We need a piece that keeps the coils of a small servo motor off the ends of its steel stator. One design serves both ends: 40,000 a year.

Sizes are from the motor's axis and the stack's end face. The stator has twelve teeth, 4.2 mm wide. The bore's radius is 15.5, the backs of the tooth shoes are at 17, and the flat slot bottoms at 24. Slot mouths are 2.0 wide and must stay open for the winding needle. A 0.25 mm liner covers the slot walls. At radius 25.7, behind every fourth tooth, the stack has a radial slot 1.6 wide and 2.0 long for locating you. Behind every second tooth, between those, a steel peg 1.5 across may stand 0.25 proud.

Each tooth gets 40 turns of 0.5 mm wire, pulled tight, at up to 400 V. Resin then soaks and binds the whole stator. A ring-shaped circuit board rests on the rear piece, 5.5 above the stack. The housing runs near 100 °C.

The piece has to carry tight wire round steel edges, insulate 400 V and find its own place. Moulded PA6-GF30 V0 can do this in one shot, with all faces drawn along the axis.

A 1.2 mm plate covers each tooth. It is 4.7 mm wide, the tooth plus a liner on each side, so the wire bends over plastic and not over the sheet's edge. The plate's long upper edges are rounded to 0.5 mm, as much as the wire is thick, because tight wire can crack its enamel on a square edge. Guards 5.0 mm high at the shoes and a twelve-sided wall 5.5 mm high at the yoke hold the coil between them. The wall also carries the board. The guards leave the slot mouths open for the needle and begin at radius 16.0, clear of the bore.

The piece has no skirts in the slots. The liner ends level with the stack, under the plates and the wall, and at that joint wire and steel are only 0.25 mm apart. The resin must fill the joint, and each stator needs a test at 1500 V AC between winding and stack after it has set.

Three pegs of 1.4 mm reach 2.5 mm into the radial slots. They can slide inward as the moulding shrinks, yet still centre it. Six pockets, 0.4 mm deep, clear the steel pegs, so the same piece fits either end.

The part in FreeCAD (millimetres):

```python
"""Small end insulator."""

import FreeCAD as App
import Part
from FreeCAD import Vector
from math import cos, radians, sin, tan

TOOTH = 4.2
LANE = 1.6  # between two coils, for the winding needle
SHOE = 17  # from the axis to the back of the tooth's shoe
YOKE = 24  # from the axis to the slot's bottom
GUARD = 5.5  # height of an end insulator
MOUTH = LANE + 0.4  # of a slot
DRAFT_PLASTIC = 0.6
INTERLOCK, RING_RELIEF = (1.5, 0.25), (3.5, 0.4)  # half-sheared pegs that lock each lamination into the next: across, high; of the second pair only the 0.4 is used here, as the depth of the pockets over the last pegs
SLOTS = 12
PLATE_T, GUARD_T, PEG, LINER = 1.2, 1.6, (1.4, 2.5), 0.25  # end insulators and slot liner
PLATE_EDGE = 0.5  # radius of a tooth plate's long upper edges, over which the wire bends


def slope(angle, height):
    return tan(radians(angle)) * height


def polar(r, angle):
    return r * cos(radians(angle)), r * sin(radians(angle))


def block(u0, u1, v0, v1, z):
    points = [Vector(u0, v0, z), Vector(u1, v0, z), Vector(u1, v1, z), Vector(u0, v1, z)]
    return Part.makePolygon(points + points[:1])


def discs(places, d, z, height):
    return [Part.makeCylinder(d / 2, height, Vector(x, y, z)) for x, y in places]


TOOTH_ANGLE = 360 / SLOTS


def on_yoke(numbers):
    """Places behind these teeth."""
    return [polar(YOKE + 1.7, 90 + TOOTH_ANGLE * k) for k in numbers]


def stator_locks():
    return on_yoke(range(1, SLOTS, 2))


def insulator_pegs():
    return on_yoke(range(2, SLOTS, 4))


def dodecagon(apothem, z):
    r = apothem / cos(radians(TOOTH_ANGLE / 2))
    points = [Vector(*polar(r, TOOTH_ANGLE * (k + 0.5)), z) for k in range(SLOTS)]
    return Part.makePolygon(points + points[:1])


def coil_span():
    """From where to where, along its tooth, a coil lies."""
    return SHOE + 0.4, YOKE - LINER


def end_insulator():
    """It lies on the stack's end at z = 0; its pegs reach down into the yoke, and its wall reaches 0.15 over the slots' bottoms, less than the liner's thickness."""
    w, inner = TOOTH / 2 + LINER, coil_span()[1] + 0.1
    tip, mouth = SHOE + 0.3, slope(TOOTH_ANGLE / 2, SHOE) - MOUTH / 2 - 0.3

    outer = inner + GUARD_T
    part = Part.makeLoft([dodecagon(outer, 0), dodecagon(outer - slope(DRAFT_PLASTIC, GUARD), GUARD)], True, True)
    part = part.cut(Part.Face(dodecagon(inner, 0)).extrude(Vector(0, 0, PLATE_T)))
    flared = inner + slope(DRAFT_PLASTIC, GUARD - PLATE_T)
    part = part.cut(Part.makeLoft([dodecagon(inner, PLATE_T), dodecagon(flared, GUARD)], True, True))

    pegs = discs(insulator_pegs(), PEG[0] + 0.4, 0, PLATE_T)
    pegs += discs(insulator_pegs(), PEG[0], -PEG[1], PEG[1])
    part = part.multiFuse(pegs).removeSplitter()
    for pocket in discs(stator_locks(), INTERLOCK[0] + 0.4, 0, RING_RELIEF[1]):
        part = part.cut(pocket)

    tooth = Part.makeBox(2 * w, inner - tip + 0.2, PLATE_T, Vector(-w, tip - 0.1, 0))
    long_upper = [e for e in tooth.Edges if e.CenterOfMass.z > PLATE_T - 0.01 and e.BoundBox.YLength > 1]
    tooth = tooth.makeFillet(PLATE_EDGE, long_upper)

    height = GUARD - 0.5
    inset = slope(DRAFT_PLASTIC, height)
    guard = Part.makeLoft([
        block(-mouth, mouth, tip - 1.3, tip, 0),
        block(-mouth + inset, mouth - inset, tip - 1.3 + inset, tip - inset, height),
    ], True, True)

    teeth = []
    for k in range(SLOTS):
        for shape in (tooth, guard):
            teeth.append(shape.rotated(Vector(0, 0, 0), Vector(0, 0, 1), TOOTH_ANGLE * k))
    return part.multiFuse(teeth).removeSplitter()


result = end_insulator()
Part.show(result)
```
